Driven pulley of the belt stage that turns a robot's base.

- It sits on a hollow steel shaft of 45 mm diameter, between a shoulder and a circlip groove 13 mm apart. The shaft has a 5 x 5 x 12 key, set 3 mm deep.
- Belt: 5 mm pitch, round-tooth profile (ISO 13050 H5M), 9 mm wide, with 1 mm of side play.
- The motor's pulley has 25 teeth and a flange on the side away from the shoulder. The stage must reduce by 1.6.
- In assembly this pulley, already on its shaft, passes through a 72 mm hole.
- Peak torque 7 N m, both ways, up to 3,100 rpm.
- Inside a sealed base; the belt should outlast years of reversing.
- 3,000 a year. The shop has no gear cutting machines.

The ratio gives 25 × 1.6 = 40 teeth, and so 62.5 mm over the tips. The shaft gives a width of 13 mm.

The motor's pulley guides the belt on one side, so this one needs a flange only on the other, against the shoulder. It stands 2 mm above the teeth, 66.5 mm across, and passes the 72 mm hole. Its inner face flares away by 0.35 mm so the belt's edge runs in gently. With one side open, the grooves can be milled straight in from that end, without a gear cutter.

The bore is 45.024 mm and slides on by hand. Under the tooth grooves, 4.3 mm of metal is left over the keyway. The key carries 7 / 0.0225 = 311 N on about 7 × 2 mm of hub, or 22 MPa, which 6061-T6 takes easily.

Aluminium keeps the inertia low for quick reversing, and anodising hardens the teeth against wear. The bore and its keyway are plugged meanwhile: a coat of 0.03 mm grows outward by half on each side, and would narrow the bore to 44.994 mm, too tight for the shaft. The blank is turned and the keyway broached.

The part in FreeCAD (millimetres):

```python
"""Pulley 40 5M."""

import math

import FreeCAD as App
import Part
from FreeCAD import Vector

HUB_PLAY = 0.024
FLANGE_FLARE = (2, 0.35)
SUNK, KEY_TOP_PLAY = 3, 0.2  # DIN 6885 A, square: depth in the shaft
SHAFT = 45  # the reducer's hollow input shaft, 45 in diameter, carries this pulley
LINE, ROOT, DEEP, TIP, WIDE, BELT, KEY = 0.57, 1.6, 2.16, 0.5, 13, 9, 5  # pitch line over the tips; groove radius, depth and tip radius; pulley and belt width
FLANK = 7
TEETH, PITCH = 40, 5
EDGE = 0.3


def polar(r, angle):
    return Vector(r * math.cos(math.radians(angle)), r * math.sin(math.radians(angle)), 0)


def rounded(corners):
    """An anticlockwise polygon with a radius at each corner (x, y, r)."""
    points, runs = [Vector(x, y, 0) for x, y, _ in corners], []
    for k, (point, (_, _, r)) in enumerate(zip(points, corners)):
        if not r:
            runs.append([point])
            continue
        come = (point - points[k - 1]).normalize()
        go = (points[(k + 1) % len(points)] - point).normalize()
        half = math.atan2(come.cross(go).z, come.dot(go)) / 2
        inward = Vector(0, 0, 1).cross(come + go).normalize()
        r = r if half > 0 else -r
        runs.append([point - come * (r * math.tan(half)),
                     point + inward * (r * (1 / math.cos(half) - 1)),
                     point + go * (r * math.tan(half))])
    edges = []
    for k, run in enumerate(runs):
        edges.append(Part.LineSegment(runs[k - 1][-1], run[0]).toShape())
        if len(run) > 1:
            edges.append(Part.Arc(*run).toShape())
    return Part.Face(Part.Wire(edges))


def turned(points):
    face = Part.Face(Part.makePolygon(points + points[:1]))
    return face.revolve(Vector(0, 0, 0), Vector(0, 0, 1), 360)


def broken(profile, size):
    """An anticlockwise half section with its outer corners chamfered."""
    points, out = [Vector(x, 0, z) for x, z in profile], []
    for k, p in enumerate(points):
        come = (p - points[k - 1]).normalize()
        go = (points[(k + 1) % len(points)] - p).normalize()
        if come.x * go.z - come.z * go.x > 0:
            out += [p - come * size, p + go * size]
        else:
            out.append(p)
    return out


def tooth_gap(r):
    """The belt's groove: a round root, leaning flanks and rounded tips."""
    lean = math.radians(FLANK)
    apex = r - DEEP + ROOT - ROOT / math.sin(lean)
    reach = math.sqrt(r ** 2 - (apex * math.sin(lean)) ** 2) - apex * math.cos(lean)
    tip = Vector(apex, 0, 0) + polar(reach, FLANK)
    past = tip + polar(TIP, 80 + math.degrees(math.atan2(tip.y, tip.x)))
    flank = [(r + 1, past.y, 0), (past.x, past.y, 0), (tip.x, tip.y, TIP)]
    return rounded([(apex, 0, ROOT)] + [(x, -y, corner) for x, y, corner in flank[::-1]] + flank)


def pulley():
    """A keyed timing pulley with one flared flange; its mate has the flange on the other side of the belt."""
    r = round(TEETH * PITCH / math.pi / 2 - LINE, 2)
    bore = (SHAFT + HUB_PLAY) / 2
    flange = (WIDE - BELT) / 2
    rim = r + FLANGE_FLARE[0]
    body = turned(broken([(rim, 0), (rim, flange - FLANGE_FLARE[1]), (r, flange), (r, WIDE),
                          (bore, WIDE), (bore, 0)], EDGE))

    gap = tooth_gap(r).extrude(Vector(0, 0, WIDE - flange))
    gap.translate(Vector(0, 0, flange))
    gaps = [gap.rotated(Vector(0, 0, 0), Vector(0, 0, 1), 360 * (k + 0.5) / TEETH) for k in range(TEETH)]
    body = body.cut(gaps)

    keyway = Part.makeBox(SHAFT / 2 + KEY - SUNK + KEY_TOP_PLAY, KEY, WIDE, Vector(0, -KEY / 2, 0))
    return body.cut(keyway).removeSplitter()


result = pulley()
Part.show(result)
```
